This plate closes the front of a robot's hull and carries its arm. We build 60 a year, for use in rain.

Datum: the turret axis, x to the rear, y to the right. The hull's front edge is at x = -119, the joint line with the rear deck is at x = 222, and the hull is 260 mm wide. Below lies a gasketed frame, open from x = -67 to 198 and y = ±108.

- Frame, M5: x = -105, -43, 42, 127, 210 at y = ±118; and (213, 0)
- Turret: a 66 mm drive passes through; eight M6 on a 100 mm circle, the first 22.5° from x, clamp 114 mm flanges above and below
- Rail, M5: x = -78, y = ±56 and ±76
- Turret box, M5: x = -52 and 71, y = ±57
- Meter, M5: (-25, -90), (19, -90)
- Wires: 24 mm at (101, 0); an 8 mm bush at (57, -96)

The arm's overturning moment is 215 N m.

The plate carries 215 N m across an opening 265 mm long. As a beam it sees 215 × 141 / 265 = 114 N m at the flanges' rear edge, where the bush hole leaves 208 mm of width. That is 6 × 114,000 / (208 × 6²) = 91 MPa at 6 mm, but 206 MPa at 4 mm. 5052-H32 yields at about 193 MPa, so I take 6 mm.

The plate is flat and laser-cut, with every hole in the same pass: 66.3 mm for the drive, 6.6 mm for the M6 screws and 5.5 mm for the M5. The screw holes are all plain, since the threads sit in the parts above and below.

It is 340.75 by 260 mm and stops 0.25 mm short of the joint line, so that two decks never fight for the same place. The corners have 2 mm radii. Along the sides the screws are at most 85 mm apart, and the rail's four screws help to press the front edge onto the gasket.

CAD program (CadQuery, mm):

```python
"""Front deck. Here x = 0 is the hull's middle, so the turret axis is at x = -247; z = 0 is the plate's underside."""

import math
import cadquery as cq

CLEAR = {2.5: 2.9, 3: 3.4, 4: 4.5, 5: 5.5, 6: 6.6}  # ISO 273 clearance holes


def circle_of(d, count, start=0):
    return [(d / 2 * math.cos(a), d / 2 * math.sin(a)) for a in (math.radians(start + 360 * k / count) for k in range(count))]


HULL_L = 732
HULL_W = 260
DECK_T = 6
DECK_SPLIT = -25
FRONT_DECK_SCREWS = [(x, y) for x in (-352, -290, -205, -120, -37) for y in (-118, 118)] + [(-34, 0)]
RAIL_BOLT_PITCH = 20
RAILS = {"Front rail": dict(x=-325, y=66, toe=90, tilt=12), "Rear rail": dict(x=332, y=117, toe=0, tilt=0)}  # the blocks' place, how far the ends turn in, and the lean
TURRET_X = -247
TURRET_BOX_X = -176
TURRET_BOX_SCREWS = [(x, y) for x in (-123, 0, 123) for y in (-57, 57)]
SURVEY_AT, SURVEY_FEET = (-250, -90), (-22, 22)
REDUCER_D = 66
TURRET_BOLTS = circle_of(100, 8, 22.5)
METER_WIRE_AT = (-190, -96)
LAMP_WIRE_AT = (TURRET_BOX_X + 30, 0)


def span(size, middle=0):
    return middle - size / 2, middle + size / 2


def rail_blocks(name):
    rail = RAILS[name]
    return [cq.Location((rail["x"], s * rail["y"], 0), (0, 0, 1), 90 + s * rail["toe"]) for s in (-1, 1)]


def rail_bolts(name):
    return [(at * cq.Location((0, y, 0))).toTuple()[0][:2] for at in rail_blocks(name) for y in span(RAIL_BOLT_PITCH)]


def turret_box_feet():
    return [(TURRET_BOX_X + x, y) for x, y in TURRET_BOX_SCREWS if x <= 0]


def make_front_deck():
    return (
        cq.Workplane("XY")
        .box(DECK_SPLIT - 0.25 + HULL_L / 2, HULL_W, DECK_T, centered=(False, True, False))
        .translate((-HULL_L / 2, 0, 0))
        .edges("|Z")
        .fillet(2)
        .pushPoints([(TURRET_X, 0)])
        .circle((REDUCER_D + 0.3) / 2)
        .cutBlind(DECK_T)
        .pushPoints([(TURRET_X + x, y) for x, y in TURRET_BOLTS])
        .circle(CLEAR[6] / 2)
        .cutBlind(DECK_T)
        .pushPoints(FRONT_DECK_SCREWS + rail_bolts("Front rail") + turret_box_feet())
        .circle(CLEAR[5] / 2)
        .cutBlind(DECK_T)
        .pushPoints([(SURVEY_AT[0] + x, SURVEY_AT[1]) for x in SURVEY_FEET])
        .circle(CLEAR[5] / 2)
        .cutBlind(DECK_T)
        .pushPoints([LAMP_WIRE_AT])
        .circle(24 / 2)
        .cutBlind(DECK_T)
        .pushPoints([METER_WIRE_AT])
        .circle(8 / 2)
        .cutBlind(DECK_T)
    )


result = make_front_deck()
```
